A robot's hand pitches between two side plates bolted to the wrist head. This is the plain one, without the motor.

Origin on the pitch axis, x toward the claw, y up.

- Wrist head: a flat from x -76 to -32, about ±17 high, with a step at -76. It has M6 threads at x -67 and -45, y ±9, and 5 mm dowels at x -70 and -39 on the centreline.
- A bronze bush, 32 outside, sits on the axis and needs a seat at least 7 deep.
- An 8 mm stop pin at x -24.5 spans both plates. It is fixed in the other one and must slide into yours.

At the stop the hand turns with 36 N m, half of it for this plate. A side load puts 370 N on the bush. Outdoor use, 25 a year.

The two plates must share one axis, so position matters more than strength. I cut the plate from 10 mm 5052 and finish the bush seat, the dowel holes and the stop pin's hole in one set-up.

The dowels set the place and take the load: at worst (18 + 370 × 0.07) / 0.031 = 1.4 kN on the front one, or 35 MPa on 5 × 8 mm of hole. The four M6 screws then just clamp, through 6.6 mm holes.

Round the 32 mm seat the plate is a 29 mm radius disc, which leaves 13 mm of metal. From there it tapers to ±17 to match the head's flat and ends at x -75.7, 0.3 short of the step, so the dowels locate it and not the edge.

The stop pin's hole is 8.04, a sliding fit, with 4.5 mm of metal between it and the bush seat. The pin's share there is 18 / 0.0245 = 735 N.

The part in FreeCAD (millimetres):

```python
"""Wrist cheek."""

import FreeCAD as App
import Part
from FreeCAD import Vector

CLEAR = {3: 3.4, 4: 4.5, 5: 5.5, 6: 6.6, 8: 9, 10: 11}  # ISO 273 medium
RUN = 0.04  # added to the stop pin's hole, so that the pin slides in
SLIP = 0.02  # added to the dowel holes, so that the plate slides onto the dowels
SIDES = (-1, 1)
FORE_L = 650
TUBE_X = (384, 570)
CHEEK_T = 10
CHEEK_SEAT = TUBE_X[1] + 4
WRIST_SEAT = 32
CHEEK_SCREWS = [(x, s * 9) for x in (-67, -45) for s in SIDES]
CHEEK_DOWEL, CHEEK_DOWELS = (5, 16), [(-70, 0), (-39, 0)]
PITCH_STOP = (8, 60)
PITCH_STOP_R = 24.5


def holes(d, spots):
    return [Part.makeCylinder(d / 2, CHEEK_T + 2, Vector(x, y, -1)) for x, y in spots]


def cheek(radius, stop_fit):
    tail = CHEEK_SEAT + 0.3 - FORE_L
    corners = [(tail, -17), (0, -22), (0, 22), (tail, 17)]
    outline = Part.makePolygon([Vector(x, y, 0) for x, y in corners + corners[:1]])
    plate = Part.Face(outline).extrude(Vector(0, 0, CHEEK_T))
    tail_edges = [
        e
        for e in plate.Edges
        if abs(e.CenterOfMass.x - tail) < 0.01 and abs(e.CenterOfMass.z - CHEEK_T / 2) < 0.01
    ]
    plate = plate.makeFillet(3, tail_edges)
    plate = plate.fuse(Part.makeCylinder(radius, CHEEK_T)).removeSplitter()
    return plate.cut(
        holes(WRIST_SEAT, [(0, 0)])  # seat of a 25 x 32 bush
        + holes(CLEAR[6], CHEEK_SCREWS)
        + holes(CHEEK_DOWEL[0] + SLIP, CHEEK_DOWELS)
        + holes(PITCH_STOP[0] + stop_fit, [(-PITCH_STOP_R, 0)])
    )


result = cheek(29, RUN)
Part.show(result)
```
